Under a window cleaning robot this wheel turns a snap-on cloth ring at 25 rpm with 1.3 N m, 1.8 at peak, while damp air is sucked up through it. On its axis, with z from the glass, a steel shaft of 8 mm with four flats 6 mm apart ends at z 10.5 and has an M3 thread in its end; the ring has a collar of 100.5 mm bore, a flange at z 6.5, six hooks at 55.1 mm radius with barbs just above z 15, and six 2 mm notches midway between. The still base lies above at z 20, with an air window between 32 and 44 mm radius and a rubber lip that runs at 51 mm radius and z 17.6, and the cloth's hem leaves 115 mm across; 60,000 a year are wanted.

Air must pass at every angle, so the disc is open from 14 to 44.5 mm radius except for six spokes 7 mm wide. A rib under each spoke, reaching down to z 8.8, gives back the stiffness. The piece is moulded in ABS with walls of about 1.5 mm.

The hub's socket copies the shaft's flats over nearly 8 mm. If they bore evenly over that length, the peak pressure at 1.8 N m would be about 25 MPa, which ABS bears. With a draft of 0.5 degrees they do not: it opens the socket by 0.07 mm a side toward the top, and ABS gives only about 0.03 mm at 25 MPa. The lower end then takes most of the torque at roughly twice that pressure, and yields. So the socket's draft is 0.1 degrees, which opens it by only 0.014 mm a side and keeps the peak near 35 MPa, which ABS still bears. With so little draft, the socket's core is polished lengthwise to let the hub slip off. The screw only has to hold the wheel on.

A smooth track at z 17.6 takes the rubber lip. Outside it the rim rises to z 18.7, half a millimetre lower than the hub, because suction bends the rim toward the base. The cup wall seats on the ring's flange. Six dogs with pointed tips find the ring's notches, and six windows in the skirt, open upward for the mould, give the hooks their sills.

The model, in CadQuery:

```python
"""Cleaning wheel."""

from math import asin, cos, degrees, radians, sin, tan
import cadquery as cq

THIN = 1.5
DRAFT = 0.7
CLEAR = 3.2
RING_TOP = 6.5
DOG_W = 1.6
DOG_POINT = 0.7
HOOKS = 6
WHEEL_R, WHEEL_TOP, WHEEL_RIM_Z, SKIRT_Z, SILL_Z, WINDOW_W = 57, 19.2, 18.7, 12.5, 15, 8  # suction and weight bend the rim toward the base, so it stands lower than the hub
TRACK_R, TRACK_Z, CUP_R = 52, 17.6, 50  # the seal's track, and the cup that the ring seats on
HUB_R, HUB_Z, SPOKE_T, SPOKE_W, SPOKE_Z, AIR_IN, AIR_OUT = 6.4, 8.5, 1.3, 7, 8.8, 14, 44.5
SHAFT_D = 8.005
SHAFT_Z = 10.5
SHAFT_FLATS = 6


def around(body, count, start=0):
    shape = body.val()
    return cq.Workplane("XY").polarArray(0, start, 360, count).eachpoint(lambda loc: shape.moved(loc))


def peg(root, tip, d, draft=DRAFT):
    """A drafted boss or core pin along z, d across at its tip."""
    way = 1 if tip > root else -1
    cone = cq.Solid.makeCone(d / 2 + abs(tip - root) * tan(radians(draft)), d / 2, abs(tip - root), cq.Vector(0, 0, root), cq.Vector(0, 0, way))
    return cq.Workplane(obj=cone)


def rib(x, root, tip, long, thick, draft=DRAFT):
    """A drafted bar along z, long x thick at its tip."""
    more = 2 * abs(tip - root) * tan(radians(draft))
    return (
        cq.Workplane("XY", origin=(x, 0, root))
        .rect(long + more, thick + more)
        .workplane(offset=tip - root)
        .rect(long, thick)
        .loft(ruled=True)
    )


def prism(half, start, end):
    """A bar along x, with the section that half (y, z) and its mirror image give."""
    points = half + [(-y, z) for y, z in reversed(half)]
    return cq.Workplane("YZ", origin=(start, 0, 0)).polyline(points).close().extrude(end - start)


def flatted(root, tip, d, flats, draft=0.5):
    """A drafted core pin with four flats, for a shaft of that section."""
    return peg(root, tip, d, draft).intersect(rib(0, root, tip, flats, flats, draft=draft))


def wheel_window():
    """The steel that opens one snap window down to its sill."""
    return rib(WHEEL_R - 1, WHEEL_TOP + 1, SILL_Z, 6, WINDOW_W, draft=3)


def air_opening(z, height):
    """The opening between two spokes, with rounded corners."""
    def corner(r, side):
        angle = radians(180 / HOOKS - degrees(asin(SPOKE_W / 2 / r)))
        return r * cos(angle), side * r * sin(angle)

    return (
        cq.Workplane("XY", origin=(0, 0, z))
        .moveTo(*corner(AIR_OUT, -1))
        .threePointArc((AIR_OUT, 0), corner(AIR_OUT, 1))
        .lineTo(*corner(AIR_IN, 1))
        .threePointArc((AIR_IN, 0), corner(AIR_IN, -1))
        .close()
        .extrude(height)
        .edges("|Z")
        .fillet(2.5)
    )


def make_wheel():
    under = TRACK_Z - THIN
    wheel = (
        cq.Workplane("XZ")
        .polyline([(0, TRACK_Z), (TRACK_R, TRACK_Z), (TRACK_R + 0.3, WHEEL_RIM_Z), (WHEEL_R - 0.1, WHEEL_RIM_Z), (WHEEL_R, SKIRT_Z), (WHEEL_R - 1.3, SKIRT_Z),
                   (WHEEL_R - 1.55, SKIRT_Z + 0.5), (WHEEL_R - 1.62, WHEEL_RIM_Z - THIN), (TRACK_R + THIN + 0.1, WHEEL_RIM_Z - THIN), (TRACK_R + THIN, under), (CUP_R + 0.13, under),
                   (CUP_R, RING_TOP + 0.4), (CUP_R - 0.3, RING_TOP), (CUP_R - 1.4, RING_TOP), (CUP_R - 1.55, under), (0, under)])
        .close()
        .revolve(360, (0, 0, 0), (0, 1, 0))
        .edges(">Z")
        .edges(cq.selectors.RadiusNthSelector(-1))
        .fillet(0.6)
    )
    wheel = wheel.union(peg(under + 0.5, HUB_Z, 2 * HUB_R))
    wheel = wheel.union(peg(under + 0.5, WHEEL_TOP, 2 * HUB_R))
    wheel = wheel.union(around(rib((HUB_R + CUP_R) / 2 - 1, under + 0.5, SPOKE_Z, CUP_R - HUB_R, SPOKE_T), HOOKS, 30))
    dog = prism([(0.25, HUB_Z), (DOG_W / 2, HUB_Z + DOG_POINT), (DOG_W / 2 + 0.1, under + 1)], CUP_R - 1, CUP_R + 4)
    dog = dog.intersect(rib(CUP_R + 1, under + 1, HUB_Z, 3.6, 2 * DOG_W))
    wheel = wheel.union(around(dog, HOOKS, 30))  # pointed dogs turn the ring
    wheel = wheel.cut(around(air_opening(under - 1, 4), HOOKS))  # open between the spokes, so that the base's window is free at every angle
    wheel = wheel.cut(around(wheel_window(), HOOKS))
    wheel = wheel.cut(flatted(WHEEL_TOP + 1, SHAFT_Z, SHAFT_D + 0.02, SHAFT_FLATS + 0.02, draft=0.1))  # the square takes the torque off the screw, and with so little draft bears along its whole length
    wheel = wheel.cut(peg(WHEEL_TOP + 0.1, WHEEL_TOP - 0.5, SHAFT_D, 45))
    wheel = wheel.cut(peg(HUB_Z - 1, SHAFT_Z + 1, CLEAR))
    return wheel


result = make_wheel()
```
